One arm carries one motor of a 7-inch quadcopter, and 1,600 are needed a year. Measured from the frame's centre, the motor's axis is at (123, 92.7) mm; it mounts with M3 screws on a circle of 16 or 19 mm and has a 34 mm bell. The root is clamped between two plates whose edges lie 116 to 117 mm from the motor, by M3 screws at (23.2, 23.2) and (4, 16.2). Identical arms fill the other three quadrants, and a further M3 screw stands at (0, 0). Board screws pass at (15.25, 15.25), M3, or at (10, 10), where a 5.7 mm head must go through. The arm must come out sideways with the first board screw still standing. Thrust is 20 N upward, and a 100 N knock at the tip is wanted. It often hits concrete, and a spare has to be cheap.

Bending at the clamp sets the section. The arm is routed from 6 mm carbon, a T300 plain weave with its warp along the shank, and has a 12 mm shank that widens toward the root. At the outer screw, 121.6 mm from the motor, about 12.2 mm of width remains, so 20 N gives 33 MPa. The 100 N knock, 15 mm beyond the motor's axis, gives about 187 MPa. The carbon bears about 500 MPa, some 2.7 times as much. Phenolic laminate bears some 100 to 150 MPa, so the same arm in it would break at about 55 to 80 N; a spare in carbon costs more, and the knock is the reason to pay it.

The motor end is a star whose points reach 18.6 to 19.5 mm from the axis, past the 17 mm radius of the bell, so they shield it from side and nose-on hits once the propeller has given way. Straight along the shank they reach only 15 mm, and there the bell is exposed. Four radial slots, 3.2 mm wide, cover both screw circles.

The root ends on the two centre planes, 0.05 mm short of each, and its corner is cut off for the middle screw. A 3.2 mm slot runs inward from the board screw, so the arm slides out past it. The arm is flat and has no countersinks, so either face can lie up, and two of the four are simply turned over.

The model, in OpenSCAD:

```openscad
// Arm. The origin is on the motor's axis, not at the frame's centre; x runs outward along the shank,
// 35 degrees from the frame's x, and z from one face to the other.

$fn = 96;
eps = 0.01;

M3_CLEAR = 3.2;
ARM_T = 6;  // T300 carbon, 3K plain weave, 0/90 throughout, warp along x
MOTOR_DIAGONAL = 308;
MOTOR_ANGLE = 37;
ARM_ANGLE = 35;
MOTOR_X = MOTOR_DIAGONAL / 2 * cos(MOTOR_ANGLE);
MOTOR_Y = MOTOR_DIAGONAL / 2 * sin(MOTOR_ANGLE);
MOTOR_CIRCLES = [16, 19];  // M3 motor faces 16 x 16, 16 x 19 and 19 x 19, measured across the axis
MOTOR_HOLE_D = 7;  // clears the shaft's end and its clip
SHANK_HALF = 6;
FLARE_X = -104;
STAR = [[8, 4.5, 6], [16.8, 10.9, 0.9], [1.3, 12.8, 5], [-5.9, 20, 1.4], [-9.7, SHANK_HALF, 13]];
BUTT = 0.05;  // the roots meet on both centre planes
ROOT = [[BUTT, 19.4, 1], [BUTT, 2.5, 0], [2.5, BUTT, 0.5], [10, BUTT, 1], [17.5, 8.5, 6]];  // about the frame's centre
OUTER_SCREW = [23.2, 23.2];
INNER_SCREW = [4, 16.2];
STACK_LARGE = 30.5;  // flight stack patterns 30.5 x 30.5 and 20 x 20, M3
STACK_SMALL = 20;
STACK_SCREW = [STACK_LARGE / 2, STACK_LARGE / 2];
STACK_SPARE = [STACK_SMALL / 2, STACK_SMALL / 2];
FORK_MOUTH = [-2, 5.7];  // a slot from here to the stack screw lets an arm slide out with the boards in place
HEAD_ROOM_D = 6;  // passes a stack screw's head; those of the small pattern go through the arm too, and seat all round on the bottom plate

// The points of corner b, between a and c, rounded by the radius b[2].
function rounded(a, b, c) =
    let (
        r = b[2],
        heading = atan2(b[1] - a[1], b[0] - a[0]),
        along = [cos(heading), sin(heading)],
        left = [-sin(heading), cos(heading)],
        next = [c[0] - b[0], c[1] - b[1]],
        turn = atan2(next * left, next * along),
        side = sign(turn),
        centre = [b[0], b[1]] - along * r * tan(abs(turn) / 2) + left * side * r,
        steps = max(8, ceil($fn * abs(turn) / 360))
    )
    r == 0 ? [[b[0], b[1]]] :
    [for (i = [0 : steps])
        let (angle = heading - side * 90 + turn * i / steps)
        centre + r * [cos(angle), sin(angle)]];

// A flat shape from its corners, each rounded by its own radius.
module outline(corners) {
    n = len(corners);
    polygon([for (i = [0 : n - 1])
        each rounded(corners[(i + n - 1) % n], corners[i], corners[(i + 1) % n])]);
}

// A point about the frame's centre, as it lies on the front right arm.
function on_arm(p) =
    let (x = p[0] - MOTOR_X, y = p[1] - MOTOR_Y)
    [x * cos(ARM_ANGLE) + y * sin(ARM_ANGLE), y * cos(ARM_ANGLE) - x * sin(ARM_ANGLE)];

module slot(start, end, d) {
    hull()
        for (p = [start, end])
            translate(p) circle(d = d);
}

ARM_HOLES = [on_arm(OUTER_SCREW), on_arm(INNER_SCREW)];

corners = concat(
    STAR,
    [[FLARE_X, SHANK_HALF, 100]],
    [for (c = ROOT) let (p = on_arm(c)) [p[0], p[1], c[2]]],
    [[FLARE_X, -SHANK_HALF, 100]],
    [for (i = [len(STAR) - 1 : -1 : 0]) [STAR[i][0], -STAR[i][1], STAR[i][2]]]
);

difference() {
    linear_extrude(ARM_T)
        difference() {
            outline(corners);
            circle(d = MOTOR_HOLE_D);
            for (angle = [45 : 90 : 315])
                rotate(angle)
                    slot([MOTOR_CIRCLES[0] / 2, 0], [MOTOR_CIRCLES[1] / 2, 0], M3_CLEAR);
            slot(on_arm(STACK_SCREW), on_arm(FORK_MOUTH), M3_CLEAR);
            translate(on_arm(STACK_SPARE)) circle(d = HEAD_ROOM_D);
        }
    for (p = ARM_HOLES)
        translate([p[0], p[1], -eps])
            cylinder(d = M3_CLEAR, h = ARM_T + 2 * eps);
}
```
